This double gear passes motion from a worm wheel to the cam that lifts a toy robot. It turns freely on a fixed steel pin.

Distances run along the pin from the boss it stands in:
- Pin: 3 mm across from 0 to 6.8 mm, where a 4.6 mm head begins.
- Input: a 10-tooth pinion, from 0.1 to 4.3 mm, 11.5 mm from the pin's axis. A 13 mm wheel on the same shaft fills 4.3 to 6.7 mm.
- Output: a 44-tooth gear, from 3.4 to 8.3 mm, 14 mm from the pin's axis.
- All teeth: module 0.5, 20 degrees. The input pinion is shifted +0.35, the output gear -0.35.
- Ratios: 3.6:1 in, 3.67:1 out.
- Worst load: 0.25 N m at the output gear, when a child holds the robot.
- Greased; about 18 rpm.
- 150,000 a year.

The ratios fix the teeth: 10 × 3.6 = 36 on the large wheel, and 44 / 3.67 = 12 on the small one. Both are moulded in one piece of acetal, so no joint has to carry the torque, and the bore runs on steel with little wear.

The output mesh carries 0.25 N m / 11 mm = 23 N, the input mesh only 0.068 N m / 9 mm = 8 N. So the large wheel is 2.4 mm wide and the small one 3.8 mm, of which 3.3 mm engages. The large wheel ends at 2.9 mm, half a millimetre short of the output gear's face.

The 12 teeth are shifted out by 0.35 for a stronger foot, and the 36 are shifted in by the same amount, which keeps both centre distances standard.

A 5.6 mm hub carries the thrust against the boss. The whole gear is 6.6 mm long, which leaves 0.2 mm of float before the pin's head. Its bore is 3.08 mm, with a 0.25 mm lead-in at the small wheel's end. The pin has its head beside the small wheel, so it enters there; with the lead-in at the hub it would meet a sharp edge, with only 0.04 mm of room all round.

CAD program (CadQuery, mm):

```python
"""Idler gear. Runs between its pin's boss and head.
z runs along the pin from boss to head; the boss ends at z = -5.5."""

from math import acos, cos, degrees, pi, radians, sin, tan
import cadquery as cq


def polar(radius, angle):
    return radius * cos(radians(angle)), radius * sin(radians(angle))


PIN_DRAFT = 0.6
LEAD_IN = 0.25
THICK_D = 3
JOURNAL = 0.16
MODULE, SHIFT, BACKLASH = 0.5, 0.35, 0.1
IDLER_T = 36
LAST_T = 12
IDLER_X = (-9.8, -5.5, 1.3)


def peg(d, start, end, draft=PIN_DRAFT):
    """A round boss along z, d across at its start."""
    length = abs(end - start)
    return cq.Workplane(obj=cq.Solid.makeCone(
        d / 2, d / 2 - length * tan(radians(draft)), length,
        cq.Vector(0, 0, start), cq.Vector(0, 0, end - start),
    ))


def bore(d, mouth, floor):
    """A hole with a lead-in, for a shaft that is pressed or pushed in."""
    return (
        cq.Workplane("XZ")
        .polyline([(0, mouth), (d / 2 + LEAD_IN, mouth), (d / 2, mouth - LEAD_IN), (d / 2, floor), (0, floor)])
        .close()
        .revolve(360, (0, 0), (0, 1))
    )


def spur(teeth, start, end, backlash=BACKLASH):
    """Involute teeth along z, the first on +x. Pinions are shifted out and their wheels in."""
    shift = SHIFT if teeth <= LAST_T else -SHIFT
    pitch, angle = MODULE * teeth / 2, radians(20)
    base, root, tip = pitch * cos(angle), pitch - MODULE * (1.25 - shift), pitch + MODULE * (shift + (0.8 if shift > 0 else 1))
    middle = (base + tip) / 2

    def involute(a):
        return tan(a) - a

    def half(r):
        return degrees((pi * MODULE / 2 + 2 * shift * MODULE * tan(angle) - backlash / 2) / (2 * pitch) + involute(angle) - involute(acos(min(base / r, 1))))

    def at(k, r, side):
        return polar(r, 360 * k / teeth + side * half(r))

    profile = cq.Workplane("XY", origin=(0, 0, start)).moveTo(*at(-1, root, 1))
    for k in range(teeth):
        profile = (
            profile.lineTo(*at(k, root, -1))
            .lineTo(*at(k, base, -1))
            .threePointArc(at(k, middle, -1), at(k, tip, -1))
            .lineTo(*at(k, tip, 1))
            .threePointArc(at(k, middle, 1), at(k, base, 1))
            .lineTo(*at(k, root, 1))
        )
    return profile.close().extrude(end - start)


_, shoulder, head = IDLER_X
idler = (
    spur(IDLER_T, -5, -2.6)
    .union(spur(LAST_T, -2.6, head - 0.1))
    .union(peg(5.6, -4.8, shoulder + 0.1))
    .cut(bore(THICK_D + JOURNAL / 2, head - 0.1, shoulder))  # the pin enters at the small wheel's end
)

result = idler
```
